- Holds the wearer's left boot on a robot's metal foot plate; 5 a year.
- Datum: the sandal's centreline, under the ankle axis, on the plate's top.
- Boot 294 x 112 mm, its heel 78 mm behind the axis. An 80 kg wearer may stand on it alone.
- From 87 mm ahead the plate curves up by 12°, at 80 mm radius. The bend line is skewed 12°, nearer the heel on the outer side.
- M4 threads in the plate: 196 mm ahead on the centreline while the plate is flat, which the bend brings to 193 mm ahead and 0.6 mm toward the inner side, square to the upturned toe; 64 mm behind, 20 mm to each side.
- An ankle strap pivots on M4 screws 5 mm ahead, 30 mm up; its ends are 116 mm apart outside.
- Two rubber toe straps, 2 mm thick, are held inside by 5.5 mm sleeve nuts, 70, 96 and 122 mm ahead, 23 mm up.
- Two 2 mm load pads lie under the boot; their 2.5 mm lead leaves on the outer side.

The boot is 112 mm wide and has 2 mm of rubber on each side, so the inside measures 116 mm. With a 4 mm rim the sandal is 124 mm wide and 300 mm long in plan; along its upturned floor the boot's 294 mm just fit.

The metal plate carries the wearer's weight. The 8 mm floor only spreads it, and gives depth to sink the three screw heads, 3 mm above the plate, so they touch neither boot nor load pads. The floor follows the plate's upturned toe.

The rim stands 31 mm over the plate, low enough to step in, and rises to a heel cup of about 90 mm that sets the ankle on its axis. The strap's pivots lie only 1 mm under that rim, so each gets a 38 mm round hub that stands up above it.

The toe straps' holes are 5.8 mm, for the sleeve nuts. A 9 mm hole in the outer rim passes the lead.

On a plain floor the 2.5 mm lead would stand 0.5 mm above the 2 mm load pads, so the boot would pinch it and rest partly on it. It therefore lies in a groove 3 mm wide and 3 mm deep from pad to pad, and from the heel's pad to the outer rim; 5 mm of floor stay under it. The groove runs about 4 mm in under each pad, so the lead can dip at the pad's edge. The 9 mm hole sits low too, since to reach a higher one the lead would climb between boot and rim, where as little as 2 mm is free. Its middle is 9 mm over the plate, which puts its lower edge 0.5 mm under the groove's floor, and the lead runs straight out.

It is printed in PA12 powder and dyed, since boots would scuff paint off.

The model, in CadQuery:

```python
"""Sandal left. The footbed, with a rim and a heel cup.

The origin lies on the ground under the ankle axis, 14 mm under the plate's top and 111 mm outward of the sandal's centreline.
The toe points to -y, and the outer side is +x.
"""

import math
import cadquery as cq

SOLE, FOOT_PLATE, SANDAL_X = 6, 8, -111
SANDAL_HALF, SANDAL_WALL, HEEL, TOE, BED = 62, 4, 82, -220, 22  # it takes a shoe of 294 x 112, with the wearer's ankle on the ankle axis
ROCKER_Y, ROCKER_SKEW, ROCKER_R, TOE_SPRING = -63, 12, 80, 12
WALL = 3
CLEARANCE = {3: 3.4, 4: 4.5, 5: 5.5, 6: 6.6, 8: 9}


def polar(r, degrees):
    return r * math.cos(math.radians(degrees)), r * math.sin(math.radians(degrees))


def outline(work, nodes):
    """A closed wire of lines and arcs on a workplane. A node is (u, v) or (u, v, radius)."""
    corners = []
    for before, node, after in zip(nodes[-1:] + nodes[:-1], nodes, nodes[1:] + nodes[:1]):
        at, r = cq.Vector(*node[:2]), node[2] if len(node) > 2 else 0
        back = (cq.Vector(*before[:2]) - at).normalized()
        ahead = (cq.Vector(*after[:2]) - at).normalized()
        half = back.getAngle(ahead) / 2
        reach = r / math.tan(half)
        middle = at + (back + ahead).normalized() * (r / math.sin(half) - r)
        corners.append((at + back * reach, middle, at + ahead * reach, r))
    work = work.moveTo(corners[-1][2].x, corners[-1][2].y)
    for start, middle, end, r in corners:
        work = work.lineTo(start.x, start.y)
        if r:
            work = work.threePointArc((middle.x, middle.y), (end.x, end.y))
    return work.close()


def sandal_outline(toe=TOE):
    half = SANDAL_HALF
    return [(SANDAL_X + u, v, r) for u, v, r in ((-46, HEEL, 52), (-half, 26, 80), (-half, -152, 90), (-42, toe, 48), (44, toe + 4, 50), (half, -150, 90), (half, 26, 80), (46, HEEL, 52))]


SANDAL_SCREWS = ((SANDAL_X, -196), (SANDAL_X - 20, 64), (SANDAL_X + 20, 64))
SOLE_LEAD = (32, 23)  # y, z of the hole for the load pads' lead
LEAD_GROOVE = 3  # width and depth
LEAD_GROOVES = (((SANDAL_X, -114), (SANDAL_X, -9)), ((SANDAL_X + 27, 22), (SANDAL_X + 54, SOLE_LEAD[0])))  # from pad to pad, and from the heel's pad to that hole
BINDING_PIVOT = (-5, 44)  # the rubber toe straps and the ankle strap are screwed inside the rim
BINDING_AT = (-50, 72)
BINDING_SLOPE = 20
BINDING_SCREWS, SLEEVE_NUT = ((-26, 31), (-17, 55), (-8, 79)), 5.5


def over_rocker(z):
    """The room over a level of the left sandal, which turns up with the toe."""
    r = ROCKER_R + SOLE + FOOT_PLATE - z
    corner, (reach, rise) = r * math.tan(math.radians(TOE_SPRING / 2)), polar(200, TOE_SPRING)
    return (
        outline(
            cq.Workplane("XZ", origin=(0, 100, 0)),
            [(-250, z), (corner, z, r), (corner + reach, z + rise), (corner + reach, 150), (-250, 150)],
        )
        .extrude(400)
        .rotate((0, 0, 0), (0, 0, 1), ROCKER_SKEW - 90)
        .translate((0, ROCKER_Y, 0))
    )


def on_foot(x, y):
    """A place on the flat foot plate, as it lies once the toe is turned up."""
    rocker = cq.Location((0, ROCKER_Y, 0), (0, 0, 1), ROCKER_SKEW - 90)
    flat = rocker.inverse * cq.Location((x, y, 0))
    if flat.toTuple()[0][0] <= 0:
        return cq.Location((x, y, SOLE + FOOT_PLATE))
    allowance = math.radians(TOE_SPRING) * (ROCKER_R + FOOT_PLATE / 2)
    centre = cq.Location((0, 0, SOLE + FOOT_PLATE + ROCKER_R))
    turn = cq.Location((0, 0, 0), (0, 1, 0), -TOE_SPRING)
    return rocker * centre * turn * cq.Location((-allowance, 0, -ROCKER_R)) * flat


plate = SOLE + FOOT_PLATE

sandal = outline(cq.Workplane("XY", origin=(0, 0, plate)), sandal_outline()).extrude(110 - plate)
sandal = sandal.intersect(over_rocker(plate))
room = outline(cq.Workplane("XY"), sandal_outline()).offset2D(-SANDAL_WALL).extrude(111)
sandal = sandal.cut(room.intersect(over_rocker(BED)))
sandal = sandal.cut(
    outline(
        cq.Workplane("YZ", origin=(-200, 0, 0)),
        [(-240, 54), (-130, 45, 200), (14, 45, 20), (56, 100, 20), (100, 106), (100, 120), (-240, 120)],
    ).extrude(200)
)

for k in (-1, 1):  # the hubs of the ankle strap
    hub = cq.Workplane("YZ", origin=(SANDAL_X + k * SANDAL_HALF, *BINDING_PIVOT))
    sandal = sandal.union(hub.circle(38 / 2).extrude(-k * SANDAL_WALL))
    sandal = sandal.cut(hub.circle(20 / 2).circle(14 / 2).extrude(-k))

sandal = sandal.cut(cq.Workplane("YZ", origin=(-200, *BINDING_PIVOT)).circle(CLEARANCE[4] / 2).extrude(200))
binding = cq.Plane(origin=(-200, *BINDING_AT), xDir=(0, *polar(1, 90 + BINDING_SLOPE)), normal=(1, 0, 0))
sandal = sandal.cut(cq.Workplane(binding).pushPoints(BINDING_SCREWS).circle((SLEEVE_NUT + 0.3) / 2).extrude(200))

for at in SANDAL_SCREWS:
    for low, d in ((-1, CLEARANCE[4]), (WALL, 8.5)):
        sandal = sandal.cut(cq.Workplane(cq.Plane(on_foot(*at))).workplane(offset=low).circle(d / 2).extrude(12 - low))

for (x1, y1), (x2, y2) in LEAD_GROOVES:  # they follow the floor up toward the toe
    groove = (
        cq.Workplane("XY")
        .center((x1 + x2) / 2, (y1 + y2) / 2)
        .slot2D(math.hypot(x2 - x1, y2 - y1) + LEAD_GROOVE, LEAD_GROOVE, math.degrees(math.atan2(y2 - y1, x2 - x1)))
        .extrude(111)
    )
    sandal = sandal.cut(groove.intersect(over_rocker(BED - LEAD_GROOVE)))

sandal = sandal.cut(cq.Workplane("YZ", origin=(SANDAL_X + 53, *SOLE_LEAD)).circle(9 / 2).extrude(-SANDAL_X - 53))

result = sandal
```
